- Covers the whole right side of a floor-standing machine and the right-hand part of its column's front. Wiped down daily; slurry splashes the column.
- Datum: x from the machine's centre, y back from the platen's axis, z from the floor.
- Frame tubes to cover: outer faces at x 488.1. Body from y -420 to 930, z 110 to 2133. Between z 1020 and 1695 the front is open back to y 520.
- Above z 1695 the side starts at y -324, where an angled hood corner is welded on.
- Column front: reaches in to x 304, and to x 258 between two guard rings at z 1243 and 1666.
- Doors at front (below z 1020) and back lie within x ±450, the panels under the rear door within x ±465. The rear door's hinge leaves are welded behind the back edge, x 462 to 484.
- Gauge panel at y 239, z 1884: opening 230 x 148, four M4 at ±126, ±79.
- Signal lamp at y -280, z 2097: cable, four M4 on a 54 circle.
- Isolator at y -187, z 691: 22 mm neck.
- 40 a year.

Seams on a wet, visible side would need grinding and could rust, so I make the side from one sheet. It is 1.9 mm DC01, laser-cut and folded three times, then welded to the tubes that back it and painted.

Two folds return the front and back edges by 22 mm. They frame the doors, and the rear one hides the hinge leaves. The third fold turns the sheet inward at y 520 to close the column. The flap stops 2 mm short of the levels at z 1020 and 1695, which frees the bend from the sheet above and below. This leaves a 2 mm slot at its foot and its head, through which slurry would run in behind it. So both slots are filled with sealant along their whole length and round the bend. I chose neutral-cure silicone, which doesn't attack the steel, and it goes in after painting, as paint won't stick to it. The flap's tongue to x 258 keeps 3 mm from each guard ring.

Gauges, lamp and isolator mount through laser-cut openings. Eight 5.4 mm holes take M4 clinch nuts, because 1.9 mm is thin for a thread. The lamp's cable has a 14 mm hole and the isolator one of 22.3 mm. Exposed cut edges are broken by 0.3 mm, for hands and for the paint.

The part in CadQuery (millimetres):

```python
"""Right skin."""

import math
import cadquery as cq

BREAK = 0.3
HALF, FRONT, BACK = 490, -420, 930
UNDER, DECK, HOOD, TOP = 110, 1020, 1695, 2135
COLUMN = 520
CHEEK_Y, NOSE_X, NOSE_Y = -325, 280, -460  # the hood's angled corners
SKIN, JAMB, RELIEF = 1.9, 22, 2  # the reliefs below and above the column's front are filled with sealant after painting
INNER, EAVES = HALF - SKIN, TOP - SKIN
WEB_X = 304
BUTTON_HOLE = 22.3
GAUGE_Y = 239
GAUGE_Z = 1884
GAUGE_OPENING = (230, 148)
GAUGE_SCREWS = [(x, y) for x in (-126, 126) for y in (-79, 79)]
CLINCH_HOLE = 5.4
TOWER_Y = -280
TOWER_Z = 2097
TOWER_BOLT_R = 27
TOWER_HOLE = 14
ISOLATOR_Y = -187
ISOLATOR_Z = 691
RIM = 1243
TRACK_H = 22.2
ROOF_T = 6.35
TRACK_UNDER = HOOD - ROOF_T - TRACK_H
TONGUE_X, TONGUE_GAP = 258, 3  # how far the column's front reaches in between the two guard rings, and its gap to each

CHEEK_TURN = math.pi / 2 - math.atan2(CHEEK_Y - NOSE_Y, HALF - NOSE_X)
CHEEK_CORNER_Y = CHEEK_Y + SKIN * math.tan(CHEEK_TURN / 2)  # inside the skin
BEND = 2 * SKIN  # outside radius of the folds
RELIEF_Y = COLUMN + 3 * SKIN


def block(x0, x1, y0, y1, z0, z1):
    return cq.Workplane("XY", origin=(x0, y0, z0)).box(x1 - x0, y1 - y0, z1 - z0, centered=False)


def side(y, z):
    """Workplane on the inside of the skin, facing out."""
    return cq.Workplane("YZ", origin=(INNER, y, z))


def side_skin():
    """A whole side from one sheet: both jambs and the column's front are folded from it."""
    jamb_x = HALF - JAMB
    outside = block(jamb_x, HALF, FRONT, BACK, UNDER, EAVES).edges(">X and |Z").fillet(BEND)
    inside = block(jamb_x, INNER, FRONT + SKIN, BACK - SKIN, UNDER, EAVES).edges(">X and |Z").fillet(SKIN)
    column = (
        cq.Workplane("XY", origin=(0, 0, DECK + RELIEF))
        .moveTo(WEB_X, COLUMN)
        .lineTo(HALF - BEND, COLUMN)
        .tangentArcPoint((HALF, COLUMN + BEND), relative=False)
        .lineTo(HALF, RELIEF_Y)
        .lineTo(INNER, RELIEF_Y)
        .lineTo(INNER, COLUMN + BEND)
        .tangentArcPoint((HALF - BEND, COLUMN + SKIN), relative=False)
        .lineTo(WEB_X, COLUMN + SKIN)
        .close()
        .extrude(HOOD - DECK - 2 * RELIEF)
    )
    tongue = block(TONGUE_X, WEB_X, COLUMN, COLUMN + SKIN, RIM + TONGUE_GAP, TRACK_UNDER - TONGUE_GAP)
    return (
        outside.cut(inside)
        .cut(block(jamb_x, HALF, FRONT, RELIEF_Y, DECK, HOOD))
        .cut(block(jamb_x, HALF, FRONT, CHEEK_CORNER_Y, HOOD, EAVES))
        .union(column)
        .union(tongue)
    )


def is_rim(edge):
    """True for the cut edges of the sheet's two sides, but for the one that closes the welded corner at the cheek."""
    if edge.geomType() != "LINE":
        return True
    center, along = edge.Center(), edge.tangentAt(0)
    if abs(along.x) > 0.5:
        return edge.Length() > SKIN + 0.01
    if abs(along.y) > 0.5:
        return center.x > INNER - 0.01
    at_bend = center.x > HALF - BEND - 0.01 and any(
        abs(center.y - y) < BEND + 0.01 for y in (FRONT, COLUMN, BACK)
    )
    at_seam = abs(center.x - INNER) < 0.01 and abs(center.y - CHEEK_CORNER_Y) < 0.01
    return not (at_bend or at_seam)


# the cut-out in the skin behind the screwed-on gauge plate
gauge_opening = side(GAUGE_Y, GAUGE_Z).rect(*GAUGE_OPENING).extrude(SKIN).edges("|X").fillet(5)

skin = (
    side_skin()
    .cut(gauge_opening)
    .cut(side(TOWER_Y, TOWER_Z).circle(TOWER_HOLE / 2).extrude(SKIN))
    .cut(side(ISOLATOR_Y, ISOLATOR_Z).circle(BUTTON_HOLE / 2).extrude(SKIN))
)
skin = skin.edges().filter(is_rim).chamfer(BREAK)

# the clinch nuts cover their holes, which stay as cut
gauge_nuts = side(GAUGE_Y, GAUGE_Z).pushPoints(GAUGE_SCREWS).circle(CLINCH_HOLE / 2).extrude(SKIN)
tower_nuts = side(TOWER_Y, TOWER_Z).polarArray(TOWER_BOLT_R, 45, 360, 4).circle(CLINCH_HOLE / 2).extrude(SKIN)

result = skin.cut(gauge_nuts).cut(tower_nuts)
```
